Design the insulating body that holds a live copper conductor in an earthed transformer wall. Zero is the wall's outer face; plus is into the oil.

**Wall:** 47.6 mm hole; three 3/8-16 studs on 85.7 mm, with weld collars 12 mm across and 3 mm high; 25 mm washers, 3.6 kN per nut. Room outside: 115 x 105 mm.

**Conductor:** 14.3 mm rod. Thread ends at -47.2, knurl -42.2 to -18.2, grooves -17.2 to -4.7, bonded rubber seal (17.9 mm across) -0.2 to +20.8, blade from +41.

**Gasket:** 57.2 x 43.2 x 6.4 mm nitrile ring. Squeeze it 20 to 30%, fill its space to 90% at most, and keep it central.

**Loads:** 60 N m twist; 200 N m bending at the wall without breaking. Oil is at 105 °C. Creepage in air from rod to washers: 30 mm. Make 50,000 a year, cheaply.

Glass-filled PA6 injected round the conductor grips knurl and grooves without fasteners, and costs less than high-temperature nylon. Its strength when moist must be proved in the bending test.

A round flange over the washers would need 110.7 mm, so three ears with waists between them give 103 x 93 mm. Slots of 11.4 x 15.9 mm widen at the wall for the weld collars. The gasket recess is 4.8 mm deep and 65 mm across: 25% squeeze, 83% fill. A 44.5 mm pilot centres the ring.

Pockets from the air side keep most walls near 3 mm. Twelve ribs join the 22.5 mm hub to the flange; the three toward the studs are 3 mm thick, and an R7 blend relieves their feet. The sloping cone gives about 35 mm of creepage.

The nose covers the seal and ends at +24.6, leaving plain neck for the mould's slides. Draft runs along the rod.

The model, in FreeCAD:

```python
"""Body. Heights count from the tip of the conductor's stud, so the wall's outer face is at TANK_Z; plus is into the oil."""

from math import acos, degrees, radians, sin, tan

import FreeCAD as App
import Part
from FreeCAD import Vector

LENGTH = 173
ROD_D = 14.3  # 9/16 in, the rolling blank of the thread
RING_Z, RING_PITCH, RING_COUNT, GROOVE_W, GROOVE_D = 80, 3.5, 4, 2, 13.3  # grooves against pull-out
SEAL_Z, SEAL_L, SEAL_T = 96, 21, 0.8
BEADS, BEAD_PITCH, BEAD_R = 6, 3.2, 1  # the oil's pressure leans each against the nylon behind it
DRAFT, RIB_DRAFT = 1, 0.6
WALL, DECK, POCKET_R, FLOOR_R = 3, 3.5, 1.4, 0.8
HUB_D, HUB_Z, HUB_EDGE_R = 22.5, 50.8, 1.2
FLANGE_Z, PARTING_Z, TANK_Z = 74, 88, 96.2
AIR_EDGE_R, TANK_EDGE_R = 1, 0.4
EARS, EAR_AT, EAR_R = 3, 48, 10
SIDE_AT, SIDE_R, WAIST_R = 35, 45, 24
BOLT_CIRCLE, SLOT_L, SLOT_W = 85.7, 15.9, 11.4  # pad-mount bushing 5/8: three 3/8-16 tank studs
PAD_WALL = 3.5  # seats a 25 mm washer, under a lock washer and a nut at 4.5 to 6.8 N m
WELD_ROOM, WELD_DEPTH = 1.1, 4  # round each slot, for the weld collar of its stud
CORING_D, CORING_AT, CORING_APART = 3.5, 35.5, 17.5  # thins the roots of the ears
CRESCENT_AT, CRESCENT_R, CRESCENT_W, CRESCENT_ARC, CRESCENT_DEPTH = 46.5, 8, 1.8, 70, 17  # thins their tips
RELIEF_APART, RELIEF_W, RELIEF_DEPTH = 32, 11, 0.7  # between the stops that land on the tank
SEAT_D, SEAT_DEPTH = 65, 4.8
SEAT_Z = TANK_Z - SEAT_DEPTH
PILOT_D, PILOT_TOP = 44.5, 102  # pad-mount bushing 5/8: 47.6 tank hole
NOSE_D, NOSE_TOP, NOSE_EDGE_R = 28.3, 119.6, 1.5
LIP_D, LIP_TOP_D, LIP_H = 18.5, 17.2, 1.2  # it takes the gates, and its top is a little narrower
CONE_RIBS, CONE_RIB_T, CONE_Z, CONE_R = 12, 2.2, 53, 27.2
PAD_RIB_T, CONE_FOOT_R = 3, 7  # the ribs that run to the bolt pads, and the blend of all ribs into the flange
NOSE_RIBS, NOSE_RIB_T, RIB_ROOT_R, KNEE_Z, NOSE_RIB_TOP = 9, 2.8, 1, 107.5, 116.7
Z_AXIS = Vector(0, 0, 1)


def lean(height, angle=RIB_DRAFT):
    return height * tan(radians(angle))


def around(shape, count, start=0):
    """Copies of a shape, evenly spread round the Z axis."""
    return [shape.rotated(Vector(), Z_AXIS, start + i * 360 / count) for i in range(count)]


def disc(radius):
    return Part.Face(Part.Wire(Part.makeCircle(radius)))


def strip(length, width):
    """A flat strip from the Z axis outwards."""
    return Part.makePlane(length, width, Vector(0, -width / 2, 0))


def make_drafted(lower, upper, z, height):
    """A solid with leaning walls between two flat outlines."""
    return Part.makeLoft([lower.translated(Vector(0, 0, z)), upper.translated(Vector(0, 0, z + height))], True, True)


def make_turned(corners, rounds):
    """Revolves a half section, with a radius at some of its corners."""
    points = [Vector(x, 0, z) for x, z in corners]
    edges, start = [], points[0]
    for i in range(1, len(points)):
        corner = points[i]
        if corners[i] in rounds:
            radius = rounds[corners[i]]
            back = (points[i - 1] - corner).normalize()
            ahead = (points[i + 1] - corner).normalize()
            half = back.getAngle(ahead) / 2
            centre = corner + (back + ahead).normalize() * (radius / sin(half))
            middle = centre + (corner - centre).normalize() * radius
            arc_start = corner + back * (radius / tan(half))
            arc_end = corner + ahead * (radius / tan(half))
            edges.append(Part.makeLine(start, arc_start))
            edges.append(Part.Arc(arc_start, middle, arc_end).toShape())
            start = arc_end
        else:
            edges.append(Part.makeLine(start, corner))
            start = corner
    edges.append(Part.makeLine(start, points[0]))
    return Part.Face(Part.Wire(edges)).revolve(Vector(), Z_AXIS, 360)


def make_conductor():
    """The conductor's rod with its grooves."""
    conductor = Part.makeCylinder(ROD_D / 2, LENGTH)
    for i in range(RING_COUNT):
        base = Vector(0, 0, RING_Z + i * RING_PITCH - GROOVE_W / 2)
        groove = Part.makeCylinder(ROD_D, GROOVE_W, base).cut(Part.makeCylinder(GROOVE_D / 2, GROOVE_W, base))
        conductor = conductor.cut(groove)
    return conductor


def make_conductor_seal():
    """A thin band with round beads."""
    radius = ROD_D / 2 + SEAL_T
    seal = Part.makeCylinder(radius, SEAL_L)
    for i in range(BEADS):
        z = SEAL_L / 2 + (i - (BEADS - 1) / 2) * BEAD_PITCH
        seal = seal.fuse(Part.makeTorus(radius, BEAD_R, Vector(0, 0, z)))
    return seal


def make_insert():
    """The conductor with its seal, as it stands in the body's mould."""
    return make_conductor().fuse(make_conductor_seal().translated(Vector(0, 0, SEAL_Z)))


def flange_outline(inset=0):
    """Round ears and bulging sides, blended by hollow waists."""
    side = Vector(0, SIDE_R - SIDE_AT, 0)
    ear = App.Rotation(Z_AXIS, -360 / EARS).multVec(Vector(0, EAR_AT, 0))
    a, b, c = EAR_R + WAIST_R, SIDE_R + WAIST_R, (ear - side).Length
    angle = degrees(acos((b**2 + c**2 - a**2) / (2 * b * c)))
    waist = side + App.Rotation(Z_AXIS, -angle).multVec(ear - side) * (b / c)
    side_end = side + (waist - side).normalize() * (SIDE_R - inset)
    ear_start = ear + (waist - ear).normalize() * (EAR_R - inset)
    waist_middle = waist + (side_end + ear_start - waist * 2).normalize() * (WAIST_R + inset)
    ear_tip = ear * ((EAR_AT + EAR_R - inset) / EAR_AT)
    third = [Vector(-p.x, p.y, 0) for p in (ear_start, waist_middle, side_end)]
    third += [Vector(0, inset - SIDE_AT, 0), side_end, waist_middle, ear_start, ear_tip]
    points = [App.Rotation(Z_AXIS, i * 360 / EARS).multVec(p) for i in range(EARS) for p in third]
    points.append(points[0])
    return Part.Wire([Part.Arc(*points[i:i + 3]).toShape() for i in range(0, len(points) - 1, 2)])


def slot_outline(room=0):
    """A stud slot on the X axis, with some room round it."""
    r = SLOT_W / 2 + room
    reach = (SLOT_L - SLOT_W) / 2
    near, far = BOLT_CIRCLE / 2 - reach, BOLT_CIRCLE / 2 + reach
    return Part.Wire([
        Part.makeLine(Vector(near, -r, 0), Vector(far, -r, 0)),
        Part.Arc(Vector(far, -r, 0), Vector(far + r, 0, 0), Vector(far, r, 0)).toShape(),
        Part.makeLine(Vector(far, r, 0), Vector(near, r, 0)),
        Part.Arc(Vector(near, r, 0), Vector(near - r, 0, 0), Vector(near, -r, 0)).toShape(),
    ])


def make_slots(room, z, height, angle):
    """The room of the three studs, wider towards its top."""
    slot = make_drafted(slot_outline(room), slot_outline(room + lean(height, angle)), z, height)
    return around(slot, EARS, 90)


def make_flange_half(height, edge_r):
    """The flange on one side of the parting line, with its stud slots."""
    half = make_drafted(flange_outline(), flange_outline(lean(height, DRAFT)), 0, height)
    half = half.makeFillet(edge_r, [e for e in half.Edges if e.CenterOfMass.z > height - 0.01])
    return half.cut(make_slots(0, 0, height, RIB_DRAFT))


def make_pocket_tier(inner, outer, floor):
    """A ring of hollows between hub, ribs, rim and bolt pads, open to the air side."""
    # the cores hold the centres of the rounded corners
    cores = Part.Face(flange_outline(WALL + POCKET_R)).common(disc(outer - POCKET_R))
    cores = cores.cut(disc(inner + POCKET_R))
    walls = around(Part.Face(slot_outline(PAD_WALL + POCKET_R)), EARS, 90)
    walls += around(strip(EAR_AT, CONE_RIB_T + 2 * POCKET_R), CONE_RIBS)
    walls += around(strip(EAR_AT, PAD_RIB_T + 2 * POCKET_R), EARS, 90)
    for wall in walls:
        cores = cores.cut(wall)
    height = floor - CONE_Z
    tier = []
    for core in cores.Faces:
        lower = core.makeOffset2D(POCKET_R).Wires[0]
        upper = core.makeOffset2D(POCKET_R - lean(height)).Wires[0]
        pocket = make_drafted(lower, upper, CONE_Z, height)
        tier.append(pocket.makeFillet(FLOOR_R, [e for e in pocket.Edges if e.CenterOfMass.z > floor - 0.01]))
    return tier


def make_pockets():
    hub_r = HUB_D / 2
    pockets = make_pocket_tier(hub_r + POCKET_R, EAR_AT, SEAT_Z - DECK)  # under the gasket seat
    pockets += make_pocket_tier(hub_r, PILOT_D / 2 - WALL, PILOT_TOP - WALL)  # inside the pilot, down to the hub
    return pockets[0].multiFuse(pockets[1:])


def crescent_outline(room=0):
    w = CRESCENT_W / 2 + room
    low = App.Rotation(Z_AXIS, -CRESCENT_ARC / 2)
    high = App.Rotation(Z_AXIS, CRESCENT_ARC / 2)
    outer, inner = Vector(CRESCENT_R + w, 0, 0), Vector(CRESCENT_R - w, 0, 0)
    points = [
        low.multVec(outer), outer, high.multVec(outer), high.multVec(Vector(CRESCENT_R, w, 0)),
        high.multVec(inner), inner, low.multVec(inner), low.multVec(Vector(CRESCENT_R, -w, 0)),
        low.multVec(outer),
    ]
    outline = Part.Wire([Part.Arc(*points[i:i + 3]).toShape() for i in (0, 2, 4, 6)])
    return outline.translated(Vector(CRESCENT_AT, 0, 0))


def make_crescents():
    """Hollows in the tips of the ears, open to the tank side only, so that the washers have a whole seat."""
    crescent = make_drafted(crescent_outline(), crescent_outline(lean(CRESCENT_DEPTH)),
                            TANK_Z - CRESCENT_DEPTH, CRESCENT_DEPTH)
    return around(crescent, EARS, 90)


def make_shank():
    """The pilot, the ribs and the nose that stand in the oil."""
    pilot_r, nose_r = PILOT_D / 2, NOSE_D / 2
    corner = (nose_r - lean(NOSE_TOP - NOSE_RIB_TOP, 2 * DRAFT), NOSE_TOP)
    shank = make_turned(
        [(0, SEAT_Z), (pilot_r, SEAT_Z), (pilot_r - lean(KNEE_Z - SEAT_Z), KNEE_Z), (nose_r, NOSE_RIB_TOP),
         corner, (LIP_D / 2, NOSE_TOP), (LIP_TOP_D / 2, NOSE_TOP + LIP_H), (0, NOSE_TOP + LIP_H)],
        {corner: NOSE_EDGE_R})
    cores = disc(SEAT_D / 2).cut(disc(nose_r + lean(NOSE_RIB_TOP - PILOT_TOP) + RIB_ROOT_R))
    for rib in around(strip(SEAT_D, NOSE_RIB_T + 2 * RIB_ROOT_R), NOSE_RIBS):
        cores = cores.cut(rib)
    height = NOSE_TOP - PILOT_TOP
    gaps = []
    for core in cores.Faces:
        lower = core.makeOffset2D(RIB_ROOT_R).Wires[0]
        upper = core.makeOffset2D(RIB_ROOT_R + lean(height)).Wires[0]
        gaps.append(make_drafted(lower, upper, PILOT_TOP, height))
    return shank.cut(gaps)


def make_shell():
    """The body's outer form, still without the room of the conductor."""
    hub_r = HUB_D / 2
    tank_half = make_flange_half(TANK_Z - PARTING_Z, TANK_EDGE_R)
    air_half = make_flange_half(PARTING_Z - FLANGE_Z, AIR_EDGE_R).rotated(Vector(), Vector(0, 1, 0), 180)
    shell = tank_half.fuse(air_half).translated(Vector(0, 0, PARTING_Z))

    widening = lean(SEAT_DEPTH, DRAFT)
    # gasket seat
    hollows = [Part.makeCone(SEAT_D / 2, SEAT_D / 2 + widening, SEAT_DEPTH, Vector(0, 0, SEAT_Z))]
    for side in (-1, 1):  # reliefs
        corner = Vector(PILOT_D / 2, side * RELIEF_APART / 2 - RELIEF_W / 2, TANK_Z - RELIEF_DEPTH)
        hollows += around(Part.makeBox(SIDE_AT, RELIEF_W, RELIEF_DEPTH, corner), EARS, -90)
    hollows += make_slots(WELD_ROOM, TANK_Z - WELD_DEPTH, WELD_DEPTH, DRAFT)  # room for the weld collars
    for side in (-1, 1):  # coring from the tank side
        base = Vector(CORING_AT, side * CORING_APART / 2, SEAT_Z)
        hollows += around(Part.makeCone(CORING_D / 2, CORING_D / 2 + widening, SEAT_DEPTH, base), EARS, 90)
    hollows += make_crescents()
    shell = shell.cut(hollows)

    # hub and cone of the air side
    corner = (hub_r - lean(CONE_Z - HUB_Z, 2 * DRAFT), HUB_Z)
    cone = make_turned(
        [(0, HUB_Z), corner, (hub_r, CONE_Z), (CONE_R, FLANGE_Z), (SEAT_D / 2, FLANGE_Z),
         (SEAT_D / 2, PARTING_Z), (0, PARTING_Z)],
        {(CONE_R, FLANGE_Z): CONE_FOOT_R, corner: HUB_EDGE_R})
    shell = shell.fuse(cone).fuse(make_shank().rotated(Vector(), Z_AXIS, -90))
    return shell.cut(make_pockets()).removeSplitter()


result = make_shell().cut(make_insert())
Part.show(result)
```
